Rear closure of a camera head that works under 1 m of water; the head hangs from its arm by it. Origin: the head's axis at the closure's inner face; y up, z rearward.

- It seals on a flat gasket 38 mm wide, from y -26.5 to 42, with rounded ends. The housing has M3 threads at (±12.5, -16.5) and (±14, 34).
- Arm links lie against both sides, x ±19. They turn on shoulder screws with M4 threads 7 mm long, at y 20, z 7.7. A knock loads each with 100 N.
- An 8 mm slip ring capsule on the axis reaches to z 9. Its leads run up inside to a circuit board.
- The board is held by two M2 screws at (±7.5, 19).
- A sealed connector with an M8 thread enters from behind at y 25.
- Below y -6, closure and screw heads stay within z 10.
- 150 a year.

The arm's pivots decide the thickness. Their M4 threads lie 7.7 mm behind the gasket, so I make the plate 14 mm thick, which leaves 4.3 mm of metal behind them. The threads are 8.2 mm deep and blind, so no water gets in beside the screws.

Below y -5.5 I mill the plate down to 6 mm. With 3 mm screw heads it ends at z 9, inside the limit.

The slip ring sits in a blind pocket 9 mm deep. A slot 5 mm wide and 7 mm deep leads from there up to the connector's hole, so the leads stay behind the board. The M8 thread goes right through; the M2 threads are blind.

With features on four sides and only 100 N at each pivot to carry, this is a milling job in 6061, done mainly from the inner face. Black anodising protects it from sewage.

The part in FreeCAD (millimetres):

```python
"""Head back."""

import math
import FreeCAD as App
import Part
from FreeCAD import Vector

PZ = Vector(0, 0, 1)
SIDES = (-1, 1)
PITCH = {1.6: 0.35, 2: 0.4, 2.5: 0.45, 3: 0.5, 4: 0.7, 5: 0.8, 6: 1, 8: 1.25, 10: 1.5}
CLEAR = {1.6: 1.8, 2: 2.4, 2.5: 2.9, 3: 3.4, 4: 4.5, 5: 5.5, 6: 6.6, 8: 9}
GASKET_GAP = 0.8
GLUE = 0.05


def polar(r, degrees, centre):
    return Vector(centre[0] + r * math.cos(math.radians(degrees)), centre[1] + r * math.sin(math.radians(degrees)), 0)


def mirrored(points):
    return [(s * a, b) for a, b in points for s in (SIDES if a else (1,))]


FOOT_W = 38
PIVOT_TAP = 8.2
LINK_Y = FOOT_W / 2
HEAD_PIVOT = (20, 57.5)
HEAD_L = 49
HEAD_CHIN = 26.5
LAMPS = mirrored([(10.5, 27.5), (29.5, 17.5)])
SLIP_RING_D = 8
LEAD_SLOT = (5, 7)
BACK_Z, BACK_T, BACK_SCREWS = HEAD_L + GASKET_GAP, 14, mirrored([(12.5, -16.5), (14, 34)])
BACK_STEP_Y, BACK_STEP_T = -5.5, 6                                  # thinner at the chin, where plate and screw heads must stay within z 10
HEAD_GLAND_Y = 25
HEAD_BOARD_SCREWS = mirrored([(7.5, 19)])


def pad(x, y, z):
    """A block between the limits x, y and z."""
    return Part.makeBox(x[1] - x[0], y[1] - y[0], z[1] - z[0], Vector(x[0], y[0], z[0]))


def both(size, centre=0):
    return centre - size / 2, centre + size / 2


def hull(circles):
    """The taut outline round circles (x, y, r), given anticlockwise."""
    turns = [math.degrees(math.atan2(b[1] - a[1], b[0] - a[0]) - math.acos((a[2] - b[2]) / math.dist(a[:2], b[:2])))
             for a, b in zip(circles, circles[1:] + circles[:1])]
    edges = []
    for k, a in enumerate(circles):
        b, start, end = circles[(k + 1) % len(circles)], turns[k - 1], turns[k]
        edges.append(Part.Arc(*(polar(a[2], t, a) for t in (start, start + (end - start) % 360 / 2, start + (end - start) % 360))).toShape())
        edges.append(Part.LineSegment(polar(a[2], end, a), polar(b[2], end, b)).toShape())
    return Part.Face(Part.Wire(edges))


def on(points, z):
    return [Vector(x, y, z) for x, y in points]


def drill(shape, points, way, d, depth):
    for p in points:
        shape = shape.cut(Part.makeCylinder(d / 2, depth, p, way))
    return shape


def tap(shape, points, way, m, depth, through=False):
    """A tapped hole; a blind one has three pitches of core hole below the thread."""
    shape = drill(shape, points, way, m, depth)
    if not through:
        shape = drill(shape, points, way, m - PITCH[m], depth + 3 * PITCH[m])
    return shape


def head_outline():
    (inner_x, inner_y), (outer_x, outer_y) = LAMPS[1], LAMPS[3]
    return hull([(0, 0, HEAD_CHIN), (outer_x, outer_y, 12.5), (inner_x, inner_y, 14.5), (-inner_x, inner_y, 14.5), (-outer_x, outer_y, 12.5)])


back = head_outline().extrude(PZ * BACK_T)
back = back.common(pad(both(FOOT_W), both(100), (0, BACK_T)))
back = back.cut(pad(both(FOOT_W + 2), (-HEAD_CHIN - 1, BACK_STEP_Y), (BACK_STEP_T, BACK_T + 1)))
back = drill(back, on(BACK_SCREWS, 0), PZ, CLEAR[3], BACK_T)
back = drill(back, [Vector(0, 0, 0)], PZ, SLIP_RING_D + GLUE, 9)
back = tap(back, [Vector(0, HEAD_GLAND_Y, 0)], PZ, 8, BACK_T, through=True)
back = tap(back, on(HEAD_BOARD_SCREWS, 0), PZ, 2, 3.6)
for s in SIDES:
    back = tap(back, [Vector(s * LINK_Y, HEAD_PIVOT[0], HEAD_PIVOT[1] - BACK_Z)], Vector(-s, 0, 0), 4, PIVOT_TAP)
back = back.cut(pad(both(LEAD_SLOT[0]), (0, HEAD_GLAND_Y), (0, LEAD_SLOT[1])))      # way for the slip ring's leads

result = back.removeSplitter()
Part.show(result)
```
